A cast-resin plug closes the back of a 35 kV connector. Its outer metal part does two jobs: a fitter turns the plug by it, and with the cover off he holds a voltage detector to it.

Zero is the resin's surface round the part, at the bottom of a well 37 mm across and 10.5 deep.
- Outwards: a 24 mm socket applies 40 N m. Afterwards a conductive rubber cup with a 25 mm bore is pushed over the part to earth it. Nothing may stand out of the well.
- Inwards: a live metal part ends at 27.9 mm. At least 8 mm of resin must lie between. The resin is about 54 mm across here.
- While the resin is cast, the mould must seal against this part at zero and centre it.

It must not work loose in the resin. 20,000 a year.

C360 brass, turned and knurled from bar, with the hexagon milled afterwards.

Outwards stands a hexagon 24 mm across flats and 10 high, 0.5 below the well's rim. Its corners are turned to 27 mm. That gives the mould a round surface to centre on, and the 25 mm rubber cup grips those corners by 1 mm a side.

At zero the body widens to 30 mm. This shoulder lies flush with the resin, and the mould's core shuts on it, so no resin reaches the hexagon.

Inwards, 9 mm of knurl take the torque: 40,000 / (2π × 15² × 9) = 3.1 MPa of shear in the resin. A smooth bulb, 32 mm across, follows and stops the part from being pulled out. Its end is rounded to 5 mm, because it faces the live part.

The anchor is 16.5 mm deep, so 27.9 − 16.5 = 11.4 mm of resin remain. The two parts form the small capacitor that the detector needs.

CAD program (build123d, mm):

```python
"""Plug head; z runs inwards from the hexagon's outer end, so the resin's surface, the brief's zero, is at z = 10."""

from build123d import *

HEX_AF = 24
HEX_CHAMFER = 1.2
KNURL_L, RAMP_L = 9, 2  # the knurl is drawn plain
HEAD_KNURL_R, HEAD_R, HEAD_L, HEAD_DOME = 15, 16, 26.5, 5
HEX_R, HEX_L = 13.5, 10  # the hexagon's corners are turned, and centre the head in the mould


def profile(*corners, on=Plane.XY):
    """A sketch through its corners; a third number is the radius of that corner."""
    with BuildSketch() as sketch:
        Polygon(*[corner[:2] for corner in corners], align=None)
        for a, b, *radius in corners:
            if radius:
                fillet(sketch.vertices().sort_by_distance((a, b, 0))[0], radius[0])
    return on * sketch.sketch


def anchor(knurl, bulb, length, dome):
    """What is cast into the plug: a knurled shank that takes the torque, and a round bulb that the resin holds both ways."""
    with BuildPart() as part:
        revolve(profile((0, 0), (knurl, 0), (knurl, KNURL_L), (bulb, KNURL_L + RAMP_L), (bulb, length, dome), (0, length), on=Plane.XZ))
    return part.part


with BuildPart() as part:
    with BuildSketch():
        RegularPolygon(HEX_AF / 2, 6, major_radius=False)
    extrude(amount=HEX_L)
    revolve(profile(
        (0, 0), (HEX_R - HEX_CHAMFER, 0), (HEX_R, HEX_CHAMFER), (HEX_R, HEX_L), (0, HEX_L), on=Plane.XZ), mode=Mode.INTERSECT)
    with Locations((0, 0, HEX_L)):
        add(anchor(HEAD_KNURL_R, HEAD_R, HEAD_L - HEX_L, HEAD_DOME))

result = part.part
```
